We need a small over-centre spring that keeps a latch in either of two rest positions, with at least 1.5 N mm about the latch's pivot in each.

It presses apart two open notches, each 0.8 mm wide. One is fixed, 14.2 mm from the pivot. The other is on the latch, 7 mm from the pivot. Between the notches' centres there are 8.14 mm in the first rest position, 7.20 mm at the dead point and 7.41 mm in the second. The push acts on levers of 4.6 and 2.3 mm at rest.

Above the notched parts there is a slot only 1.7 mm high. Ahead of the notches it is free for 14 mm. Below, the notches are at least 8 mm deep. The latch flips twice in each lap of a track, in dry air. Assembly is by hand, and the build takes 176 a year.

A coil spring does not fit a 1.7 mm slot, but a flat bow of wire does. I bend 0.5 mm hard stainless 301 wire into a V that reaches 11 mm ahead, with a 1.5 mm radius at its tip. At each end a leg turns down 5 mm through a 1 mm knee and hooks into its notch, so the spring needs no other fastening.

It is bent with its legs 9.6 mm apart, and sits at about 7.7 mm in the second rest position. At the dead point it is squeezed 2.1 mm. Treating the arms as 11 mm cantilevers gives 3EI/2L³ = 0.66 N/mm, so the push peaks near 1.4 N, with 0.66% strain in the wire. In the second rest position 1.9 mm of squeeze still gives 1.2 N on a 2.3 mm lever, nearly 3 N mm. In the first, 0.8 N on 4.6 mm gives 3.5 N mm.

CAD program (OpenSCAD, mm):

```openscad
// Toggle spring, drawn as it sits in the second rest position; it is bent with its legs 9.6 mm apart. A wire bow that points along x; its two legs point down and press apart.

$fn = 96;

function polar(radius, degrees, centre = [0, 0]) = centre + radius * [cos(degrees), sin(degrees)];

LOCKER_Y = 15.5;
LOCKER_SWING = 32;
DEAD_SWING = 22;
LEVER_L = 7;
POST_Y = 1.3;
NOTCH_W = 0.8;
TOGGLE_WIRE = 0.5;
TOGGLE_BOW = 11;
TOGGLE_R = 1.5;
TOGGLE_KNEE = 1;
TOGGLE_LEG = 5;
TOGGLE_SPAN = norm([0, POST_Y] - polar(LEVER_L, DEAD_SWING - LOCKER_SWING - 90, [0, LOCKER_Y])) + NOTCH_W - TOGGLE_WIRE;

// How far ahead of its legs the two arms of a toggle spring would meet.
function toggle_corner(span) =
    let (centre = TOGGLE_BOW - TOGGLE_R)
    span / 2 / tan(atan2(span / 2, centre) - asin(TOGGLE_R / norm([span / 2, centre])));

half = TOGGLE_SPAN / 2;
slope = atan2(half, toggle_corner(TOGGLE_SPAN));  // of each arm against x
knee_steps = $fn / 4;
bow_steps = $fn / 2;

// Directions across a wire that runs at a heading in plan and a pitch above it
function ahead(heading) = [cos(heading), sin(heading), 0];
function side(heading) = [-sin(heading), cos(heading), 0];
function above(heading, pitch) = [-cos(heading) * sin(pitch), -sin(heading) * sin(pitch), cos(pitch)];

// Stations along the wire: [point, heading, pitch]
out = -slope;
back = slope - 180;
knee_out = [0, half, -TOGGLE_KNEE] + TOGGLE_KNEE * ahead(out);
knee_back = [0, -half, -TOGGLE_KNEE] - TOGGLE_KNEE * ahead(back);
path = [
    [[0, half, -TOGGLE_LEG], out, 90],
    for (i = [0 : knee_steps])
        let (pitch = 90 - 90 * i / knee_steps)
        [knee_out + TOGGLE_KNEE * above(out, pitch), out, pitch],
    for (i = [0 : bow_steps])
        let (heading = out + (back - out) * i / bow_steps)
        [[TOGGLE_BOW - TOGGLE_R, 0, 0] + TOGGLE_R * side(heading), heading, 0],
    for (i = [0 : knee_steps])
        let (pitch = -90 * i / knee_steps)
        [knee_back + TOGGLE_KNEE * above(back, pitch), back, pitch],
    [[0, -half, -TOGGLE_LEG], back, -90]
];

// Round wire along a list of stations
module wire(path, d) {
    n = $fn;
    last = len(path) - 1;
    points = [
        for (s = path, j = [0 : n - 1])
            let (q = 360 * j / n)
            s[0] + d / 2 * (cos(q) * side(s[1]) + sin(q) * above(s[1], s[2]))
    ];
    faces = [
        [for (j = [0 : n - 1]) j],
        for (i = [0 : last - 1], j = [0 : n - 1])
            let (k = (j + 1) % n)
            [i * n + j, (i + 1) * n + j, (i + 1) * n + k, i * n + k],
        [for (j = [0 : n - 1]) last * n + n - 1 - j]
    ];
    polyhedron(points = points, faces = faces, convexity = 4);
}

wire(path, TOGGLE_WIRE);
```
